A position sensor has to follow a servo's output gear exactly, and this small piece joins the two.

The brass gear has a hexagon socket in its underside, 5.0 mm across flats and 2.2 mm deep, cut from a 5.1 mm round bore, so only its corners stand out from the bore. Take the socket's mouth as datum. The sensor's shaft comes up the same axis as a flat blade, 1.5 mm thick and 3 mm wide, and reaches 2.2 mm into the socket. The shaft has 0.05 mm of play in the sensor's bearing, which is 5 mm long and ends 7.3 mm below the socket's mouth. The piece stays in the gear. At assembly, the gear is lowered blind over the blade.

Any slack shows up as position error, so there must be none in either direction. The axes may be off by about 0.1 mm. It only has to turn the sensor's wiper, through 280 degrees, in a little grease. 50,000 a year.

No slack means a light interference at both joints, so the material has to be springy and slippery: acetal, moulded in a straight pull.

The outline is a hexagon 5.03 mm across flats, cut down to a band 3.2 mm wide. Only its two pointed ends remain to press into the socket. The long sides stand free of the socket's flats by about 0.9 mm and act as two jaws, each 0.87 mm thick. The slot between them is 1.47 mm, so they spring open by 0.03 mm and grip the blade. A full hexagon would double the jaws' thickness and make that grip stiff.

The slot is 3.4 mm long for a 3 mm blade, so the blade can sit 0.2 mm off centre along it. Across the slot the jaws keep the blade centred, so there the sensor's shaft has to lean. Its play lets it lean by 0.05 / 5 = 0.01, and at the blade's middle, 8.4 mm above the bearing, that gives 0.025 + 0.084 = 0.11 mm either way: just enough for axes 0.1 mm apart. A 0.3 mm chamfer round the slot's mouth finds the blade at blind assembly, and a 0.2 mm chamfer on the top edge leads the piece into its socket.

The model, in CadQuery:

```python
"""Coupler. Its pointed ends are pressed in the output gear's socket. Its two jaws stand free, and grip the potentiometer's blade without play."""

import math

import cadquery as cq

EDGE_R, LEAD_IN = 0.2, 0.3
INNER_R = 0.25
PRESS = 0.03
SOCKET_AF = 5
COUPLER_W, COUPLER_H, SLOT_L = 3.2, 2.2, 3.4
BLADE_W = 1.5


slot = (
    cq.Workplane("XY")
    .rect(SLOT_L, BLADE_W - PRESS)
    .extrude(COUPLER_H)
    .edges("|Z")
    .fillet(INNER_R)
)

coupler = (
    cq.Workplane("XY")
    .polygon(6, (SOCKET_AF + PRESS) / math.cos(math.pi / 6))
    .extrude(COUPLER_H)
    .intersect(cq.Workplane("XY").rect(2 * SOCKET_AF, COUPLER_W).extrude(COUPLER_H))
    .faces(">Z")
    .edges()
    .chamfer(EDGE_R)
    .cut(slot)
)
slot_mouth = coupler.faces("<Z").val().innerWires()
coupler = coupler.newObject(slot_mouth).edges().chamfer(LEAD_IN)

result = coupler
```
